- The stump socket of a prosthetic hand is held inside the hand body by M3 screws driven from outside. This part takes one such screw from within the socket.
- Datum: the socket's inner face right beside the screw hole, Z outward along the screw.
- Socket: soft polyethylene, 2 mm thick, with a 6.2 mm hole. Round the hole its inner face is sunk 0.7 mm over a width of 9.4 mm. Nothing may stand above that hollow, because skin lies there.
- Hand body: a nylon boss, 10.4 mm across, starts at z = 2. It may have a pocket of any shape, 2.2 mm deep.
- The part must not turn while the screw is driven, and no tool may be needed to hold it.
- Load: light tightening, 0.1 N m with thread lock. The stump's push is carried elsewhere.
- Sweat, daily wear.
- 1,200 a year.

It has to clamp a soft wall, stay clear of the skin and hold itself against turning. Stainless 303 turns well, but it is the wrong steel against skin: its sulphides pit in salt sweat and let out nickel, which can cause an allergy. The part is made of 316L, which turns more slowly but resists sweat. The part is turned and tapped M3 from bar, and its hexagon is milled before it is parted off.

The flange is 9 mm across and 0.7 mm thick, which just fills the hollow's depth. Turning alone would leave its rim and the mouth of the bore sharp on the skin's side, and parting off leaves a burr there. So both edges are rounded by 0.2 mm once the part is off the bar. At 0.1 N m the screw pulls about 0.1/(0.2 × 0.003) = 167 N. Over the flange's 33 mm² that is 5 MPa on the polyethylene.

A 6 mm round shank passes through the hole. The last 2.2 mm is a hexagon, 5 mm across flats and 5.8 mm across corners, so it goes through the same hole. The shank is 4 mm long, so 2 mm of hexagon enters the boss and keys there. The thread runs through 4.5 of the 4.7 mm, up to the rounded mouth.

CAD program (CadQuery, mm):

```python
"""Sleeve nut, of 316L. Z = 0 is the flange's bearing face. The hexagon on its end sits in the hand's boss."""

import math

import cadquery as cq

LEAD = 0.3
NUT_D = 6
NUT_HEX = 5
NUT_HEX_L = 2.2
NUT_L = 4
NUT_FLANGE_D = 9
NUT_FLANGE_T = 0.7
NUT_EDGE_R = 0.2  # toward the skin

bore, r, flange = 1.5, NUT_D / 2, NUT_FLANGE_D / 2
blank = (
    cq.Workplane("XZ")
    .polyline([(bore, -NUT_FLANGE_T), (flange, -NUT_FLANGE_T), (flange, 0), (r, 0), (r, NUT_L - LEAD), (r - LEAD, NUT_L), (bore, NUT_L)])
    .close()
    .revolve(360, (0, 0, 0), (0, 1, 0))
    .faces("<Z")
    .edges()
    .fillet(NUT_EDGE_R)
)
around_hex = (
    cq.Workplane("XY")
    .workplane(offset=NUT_L)
    .circle(flange)
    .polygon(6, NUT_HEX / math.cos(math.pi / 6))
    .extrude(-NUT_HEX_L)
)

result = blank.cut(around_hex)
```
